In a drone's potted power hub, this piece gathers the positive side. Six sockets, 60 degrees apart, reach in with solder tabs 4.5 mm wide, from 32 to 24 mm off the hub's axis, and their undersides lie in one plane that this piece's top must meet. Below it is an insulating ring, 46 mm outside and 28 mm inside, whose top is 2 mm under that plane. The hub's cup has a 64 mm bore. Two live leads, 10 mm thick, and two 11 mm fuse holders are soldered on top, centred 23 mm from the axis. Two 10 mm return leads pass down through the middle, 8 mm off the axis. It carries 220 A steadily and 480 A for seconds, split between the two live leads. One is needed per aircraft, 300 a year.

Soldering and current both point to copper, and a flat ring cut from 2 mm sheet just fills the height between insulator and tabs.

The outside is 62 mm, 1 mm clear of the cup all round, so each tab lies on 7 mm of copper. The return leads reach out to 13 mm from the axis. A 30 mm hole leaves them 2 mm, and its edge stands 1 mm back from the insulator's.

That leaves a band 16 mm wide, enough for the leads and fuse holders to stand on fully. Its section is 32 mm2. Current from each live lead parts both ways round, so 220 A in all means 55 A in the band, 1.7 A/mm2; the 480 A peak makes 3.75 A/mm2 for seconds. No holes are needed for the joints, which are all soldered onto its top before potting.

The part in build123d (millimetres):

```python
"""Plus disc. The return leads reach the minus disc through its hole."""

from build123d import *

BUS_D = 62
BUS_T = 2
BUS_HOLE = 30


def drill_all(holes):
    """The drills' paths as solids."""
    return [place * Solid.make_cylinder(d / 2, depth + 1, Plane((0, 0, -depth), x_dir=(3, 2, 0))) for place, d, depth in holes]


outside = BUS_D
bore = BUS_HOLE
thickness = BUS_T
holes = ()

with BuildPart() as washer:
    with BuildSketch():
        Circle(outside / 2)
        Circle(bore / 2, mode=Mode.SUBTRACT)
    extrude(amount=thickness)
    if holes:
        add(drill_all(holes), mode=Mode.SUBTRACT)

result = washer.part
```
